- For transport only: guards the ground shaft end of a servo motor against knocks and rust until a hub is fitted.
- Shaft end: 14 mm across, 30 mm long, edge chamfered 0.8 mm.
- At its root the shaft steps up to 16.9 mm, with a 0.5 mm chamfer.
- Round the root lies a recess 39 mm across, from 2.5 mm in front of the step to 1 mm behind it. In its floor sits a rubber lip seal that must not be touched.
- Goes on and comes off by hand, straight along the shaft.
- 5,000 a year; thrown away after use.

What must survive is a ground surface and its edge, so the cap should touch the shaft in few places and keep knocks away from the rest. I mould a sleeve in LDPE, 34 mm long, with a 1 mm wall that stands 1.6 to 2 mm off the shaft.

Six ribs bridge that gap. With their draft they are slightly loose at the mouth and 0.2 mm a side tight at the shaft's tip, so the cap starts easily and grips at the end of its travel. In the mould they are plain grooves in the core.

The ribs run right to the mouth, where they stop on the shaft's step. That fixes the cap's position, keeps it off the seal and leaves 3 mm free in front of the shaft's end face. The rim, 24.5 mm across, stiffens the mouth and fits inside the 39 mm recess. It is no finger hold: it lies 1.2 mm below the recess's edge, and a nail behind it would touch the seal. The cap is pulled off by its sleeve, of which 31.5 mm stands out of the recess.

Against rust the cap alone is not enough, as its mouth is open to the air between the ribs. So I have the shaft end coated with a film of rust-preventive oil before the cap goes on. The oil is put on with a damp cloth as far as the step, not sprayed, which keeps it off the seal. It is wiped off before the hub is fitted.

CAD program (CadQuery, mm):

```python
"""Shaft cap. Ribs inside grip the shaft's end, which is oiled against rust first, and stop on its shoulder."""

import math
import cadquery as cq

LONG_DRAFT = 0.55
CAP_WALL = 1
CAP_RIM_T = 1.3
SLEEVE_RIM, SLEEVE_ROOT, SLEEVE_TIP, SLEEVE_L, SLEEVE_NOSE = 24.5, 20, 19.2, 34, 3
CAP_RIBS = 6
CAP_RIB_T = 0.8
CAP_GRIP = 0.2
END_D = 14
END_L = 30


def lean(length, angle):
    return length * math.tan(math.radians(angle))


def both_ends(quarter):
    """Corners above the x axis, led by their mirror image below it."""
    return [(x, -y) for x, y in reversed(quarter)] + quarter


def profile(corners):
    """A half section (radius, z) to revolve about z."""
    points = [c[:2] for c in corners]
    sketch = cq.Sketch().polygon(points + points[:1])
    for x, y, radius in (c for c in corners if len(c) == 3):
        sketch = sketch.vertices(cq.selectors.NearestToPointSelector((x, y, 0))).fillet(radius).reset()
    return cq.Workplane("XZ").placeSketch(sketch)


def ribbed_room(room, d, first, last):
    """A cap's hollow, less ribs that run from first to its bottom and grip the diameter d hardest at last."""

    def section(z):
        return both_ends([(r, CAP_RIB_T / 2 + lean(z, LONG_DRAFT)) for r in (d, d / 2 - CAP_GRIP + lean(last - z, LONG_DRAFT))])

    end = room[-1][1] + CAP_WALL
    rib = (
        cq.Workplane("XY", origin=(0, 0, first))
        .polyline(section(first)).close()
        .workplane(offset=end - first)
        .polyline(section(end)).close()
        .loft(ruled=True)
    )
    hollow = profile(room).revolve(360, (0, 0, 0), (0, 1, 0))
    for k in range(CAP_RIBS):
        hollow = hollow.cut(rib.rotate((0, 0, 0), (0, 0, 1), 360 * (k + 0.5) / CAP_RIBS))
    return hollow


def shaft_cap_room():
    tip = SLEEVE_TIP / 2 - CAP_WALL
    return [(0, 0), (SLEEVE_ROOT / 2 - CAP_WALL, 0), (tip, SLEEVE_L - SLEEVE_NOSE - 0.4, 1), (tip - SLEEVE_NOSE + 0.6, SLEEVE_L - CAP_WALL, 1), (0, SLEEVE_L - CAP_WALL)]


tip = SLEEVE_TIP / 2
cap = (
    profile([(0, 0), (SLEEVE_RIM / 2, 0), (SLEEVE_RIM / 2 - 0.03, CAP_RIM_T, 0.6), (SLEEVE_ROOT / 2, CAP_RIM_T, 1), (tip, SLEEVE_L - SLEEVE_NOSE, 2),
             (tip - SLEEVE_NOSE, SLEEVE_L, 2), (0, SLEEVE_L)])
    .revolve(360, (0, 0, 0), (0, 1, 0))
    .cut(ribbed_room(shaft_cap_room(), END_D, 0, END_L))
)

result = cap
```
